A greased ball guide runs in some dust at -10 to 60 °C, and this part wipes the moving table's channel at each end of the guide. Measured from the centre at ball level, the channel is 23.5 mm wide with its roof 3.7 mm up and 0.5 mm corner radii; its raceways touch the balls at 1.5 mm radius about points at ±11.5 mm, with a slot 1.2 mm high running 2.6 mm outwards from each point, and the fixed body lies 3.5 mm below. It is held between a cover and a steel plate kept 0.4 mm apart by 3.6 mm bosses at ±2.8 mm, with 1.5 mm pegs at ±9 mm; 6,000 a year.

The wiper has to follow a fairly intricate profile but can be flat, so it is blanked from nitrile sheet with a matched punch and die, ground to hold the outline within 0.05 mm. A steel-rule die would be cheaper, but it errs by some 0.25 mm, more than the 0.15 mm by which the ears wipe, and its rule cannot be bent round the 1.2 mm tabs. Nitrile stands the grease.

The sheet is 0.5 mm thick. In its 0.4 mm gap it is pinched by 0.1 mm, enough to hold it without squeezing it out of shape.

The outline fills the channel to its walls and roof. Round ears of 1.65 mm radius stand 0.15 mm into the raceways, where the balls bear, and wipe them. Small tabs, 1.2 mm high, close the slots behind, which would otherwise let dust past the ears. The lower edge stays 0.2 mm above the body.

Holes of 3.7 mm clear the bosses. The slots for the pegs are 1.6 mm high, which keeps the ears level, and 2.1 mm long, which forgives errors in spacing.

CAD program (CadQuery, mm):

```python
"""Scraper lip. Its ears stand into the raceways and wipe them; their tabs shut the reliefs."""

import cadquery as cq

LEG_X = 11.75
WEB_Z = 24.7
ROOT_R = 0.5
BALL_D = 3
BALL_X = 11.5
BALL_Z = 21
PRELOAD = 0.002  # each guide's raceways are gauged, and it gets the class of balls that is this much too large
CONTACT_R = (BALL_D - PRELOAD) / 2
TABLE_RELIEF = (2.6, 1.2)
BLOCK_TOP = 24.3
COVER_H = 2 * (BLOCK_TOP - BALL_Z)
COVER_SCREW_X = 2.8
LIP_T, LIP_HOLE, LIP_WIPE = 0.5, 3.7, 0.15
PEG_X = 9
PEG_SLOT_L = 2.1
PEG_SLOT_W = 1.6
SIDES = (-1, 1)


def scraper_outline(half_width, top, ear, hole):
    """It fills the table's channel; its ears, of radius ear about the balls' lines, run in the raceways."""
    return (
        cq.Sketch()
        .push([(0, (top - COVER_H / 2) / 2)])
        .rect(2 * half_width, top + COVER_H / 2)
        .reset()
        .vertices()
        .fillet(ROOT_R)
        .reset()
        .push([(s * BALL_X, 0) for s in SIDES])
        .circle(ear)
        .reset()
        .push([(s * COVER_SCREW_X, 0) for s in SIDES])
        .circle(hole / 2, mode="s")
        .reset()
        .push([(s * PEG_X, 0) for s in SIDES])
        .slot(PEG_SLOT_L - PEG_SLOT_W, PEG_SLOT_W, mode="s")
        .reset()
    )


depth, width = TABLE_RELIEF
outline = (
    scraper_outline(LEG_X, WEB_Z - BALL_Z, CONTACT_R + LIP_WIPE, LIP_HOLE)
    .push([(s * (BALL_X + depth / 2), 0) for s in SIDES])
    .rect(depth, width)
    .reset()
    .clean()
)

result = cq.Workplane("XY").placeSketch(outline).extrude(LIP_T)
```
